Wires from a heated block have to pass down through a surface that may be wet, without touching the moving belt below. Each guide stands in a 6.5 mm hole: two in a plate 13.5 mm thick, one in a 4 mm deck. Measured from the surface round the hole, the block's underside is 18.5 mm above at the two plate positions and runs at up to 150 °C; the belt's lower side is 18.5 mm below, and passes 6.7 mm from the hole's axis. Spinning carriers come within 9.5 mm of the axis above the plate. The largest bundle is four insulated wires, about 3.1 mm across. Three are used per heater, or 900 a year.

The guide is a standpipe: liquid would have to rise 18 mm to enter it. PTFE stands the heat so close to the block, resists solvent and doesn't chafe the wires. At 900 a year it is turned from bar.

The upper part is 8 mm across and stops 0.5 mm under the block at the plate positions. Its shoulder sits on the surface round the hole. The lower part runs 21 mm down, so the wires leave it 2.5 mm below the belt. At 6.58 mm it is a 0.08 mm press in the hole, and a 0.5 mm chamfer starts it.

The 3.5 mm bore passes the largest bundle, and leaves a wall of about 1.5 mm beside the belt.

CAD program (OpenSCAD, mm):

```openscad
// Lead guide. A standpipe that takes leads through the wet deck and past the belt; the shoulder sits on z = 0.

$fn = 96;
eps = 0.01;

Z_BLOCK = 88;
PLATE_T = 13.5;
Z_PLATE = 56;
Z_ISLAND = Z_PLATE + PLATE_T;
GUIDE_D = 6.5;
GUIDE_BORE = 3.5;
GUIDE_L = 21;
GUIDE_HEAD = 8;
GUIDE_PRESS = 0.08;
GUIDE_H = Z_BLOCK - Z_ISLAND - 0.5;
CHAMFER = 0.5;

module guide() {
    shank_r = (GUIDE_D + GUIDE_PRESS) / 2;

    difference() {
        union() {
            cylinder(r = GUIDE_HEAD / 2, h = GUIDE_H);
            translate([0, 0, -GUIDE_L + CHAMFER])
                cylinder(r = shank_r, h = GUIDE_L - CHAMFER + eps);
            // lead-in chamfer
            translate([0, 0, -GUIDE_L])
                cylinder(r1 = shank_r - CHAMFER, r2 = shank_r, h = CHAMFER);
        }
        translate([0, 0, -GUIDE_L - eps])
            cylinder(r = GUIDE_BORE / 2, h = GUIDE_L + GUIDE_H + 2 * eps);
    }
}

guide();
```
